A small gate turns on this pin at the end of a snap hook that lives outdoors, and the pin must stay in place for 50,000 swings of 40°. It passes through two fork cheeks and a 3.2 mm tongue between them, all with 3.1 mm holes; the cheeks measure 6.8 mm over their outer flats, which are 4.8 mm long and 4.2 mm wide. The spring's bore leaves each cheek about 1 mm thick where it bears on the pin, and the tongue must stay free to turn. The gate pulls across the pin with up to 550 N, shared by the two cheeks, and 100,000 pins are needed a year.

A 3 mm shank leaves 0.1 mm of play in the holes, so the tongue turns freely. Two sections share the pull: 550 / (2 × 7.07) = 39 MPa in shear, which soft steel bears easily. Bending asks more. Each cheek's 275 N acts 2.9 mm from the pin's middle, and each half of the tongue pushes back at 0.8 mm, so the moment is 275 × 2.1 = 578 N·mm. Over the shank's section modulus of 2.65 mm³ that is 218 MPa. Annealed C10C yields at about 200 MPa, wire left as drawn at about 300 MPa, so the pin needs drawn wire.

The steel must still be soft enough to spread, because the second head is formed in place. I use C10C cold-heading steel, drawn and not annealed, zinc plated, with one head struck from wire in a single blow and the tail spread at assembly. The grip is 6.8 mm, the full width over the flats.

Both heads are 4.2 mm across, so they just fit the 4.2 mm width of the flats, and 0.8 mm high. Their outer rims are rounded to 0.5 mm, as hands and chain touch them.

The part in OpenSCAD (millimetres):

```openscad
// Rivet.

$fn = 96;

RIVET_D = 3;
HEAD_D = 4.2;
HEAD_H = 0.8;
HEAD_R = 0.5;
GRIP = 6.8;

module rivet() {
    top = GRIP / 2 + HEAD_H;
    arc_x = HEAD_D / 2 - HEAD_R;
    arc_z = top - HEAD_R;

    rotate_extrude()
        polygon([
            [0, -top],
            for (a = [-90 : 5 : 0])
                [arc_x + HEAD_R * cos(a), -arc_z + HEAD_R * sin(a)],
            [HEAD_D / 2, -GRIP / 2],
            [RIVET_D / 2, -GRIP / 2],
            [RIVET_D / 2, GRIP / 2],
            [HEAD_D / 2, GRIP / 2],
            for (a = [0 : 5 : 90])
                [arc_x + HEAD_R * cos(a), arc_z + HEAD_R * sin(a)],
            [0, top]
        ]);
}

rivet();
```
